A toy robot's foot stays level while its leg swings ±8°, because two parallel bars join it to the pelvis. This is one bar.

- Lower joint: a 2 mm steel pin.
- Upper joint: a 3.2 mm acetal peg, 54.5 mm above it with the leg upright.
- Both bars in a leg must have the same length between centres, or the foot tilts.
- Side room: 1.3 mm where the bar enters the shoe, 2.4 mm at the peg.
- Load: a 30 N push at the sole, 24.5 mm below the ankle, is held by two bars 15 mm apart. That is 49 N in each, pushing or pulling.
- Dry indoor use, hidden inside the leg.
- 800,000 a year.

The shoe leaves 1.3 mm, so the bar has to be thin, and it must not buckle at 49 N. A strip of mild steel 1.2 mm thick and 3.2 mm wide, pinned at its ends, buckles at π² x 210,000 x 0.46 / 54.5² = 320 N. A plastic bar of the same section, with about a hundredth of the stiffness, would buckle at about 3 N.

Blanking from DC01 sheet suits the volume. It also punches both holes in one tool, so every bar has the same 54.5 mm between centres. Zinc plating protects the steel.

The holes are 2.1 and 3.3 mm, 0.1 mm over their pins, for free turning with little play. The ends widen to 4.8 and 5.8 mm, which leaves at least 1.2 mm of metal round each hole, as much as the sheet is thick. On the acetal peg, 49 N presses with 49 / (3.2 x 1.2) = 13 MPa.

The part in CadQuery (millimetres):

```python
"""Leg link. Two of them keep a foot level with the pelvis.

It is drawn lying flat: the lower joint is at the origin, the upper one along +Y, and the sheet's thickness runs along Z.
"""

import cadquery as cq

HIP_Z = 79
ANKLE_Z = 24.5
CRANK_PIN = 3.2
LINK_T = 1.2
LINK_FIT = 0.1
LINK_L = HIP_Z - ANKLE_Z
# right half of the outline: x, y, corner radius
LINK = [(2.4, -2.4, 2.112), (2.4, 2, 2), (1.6, 4.5, 4), (1.6, LINK_L - 5, 4), (2.9, LINK_L - 2.2, 2), (2.9, LINK_L + 2.9, 2.448)]
SHAFT_D = 2

right = [(x, y) for x, y, r in LINK]
left = [(-x, y) for x, y in reversed(right)]

link = cq.Workplane("XY").polyline(right + left).close().extrude(LINK_T)

for x, y, r in LINK:
    corners = cq.selectors.BoxSelector((-x - 0.1, y - 0.1, -1), (x + 0.1, y + 0.1, LINK_T + 1))
    link = link.edges("|Z").edges(corners).fillet(r)

result = (
    link.faces(">Z")
    .workplane(origin=(0, 0, 0))
    .hole(SHAFT_D + LINK_FIT)
    .faces(">Z")
    .workplane(origin=(0, LINK_L, 0))
    .hole(CRANK_PIN + LINK_FIT)
)
```
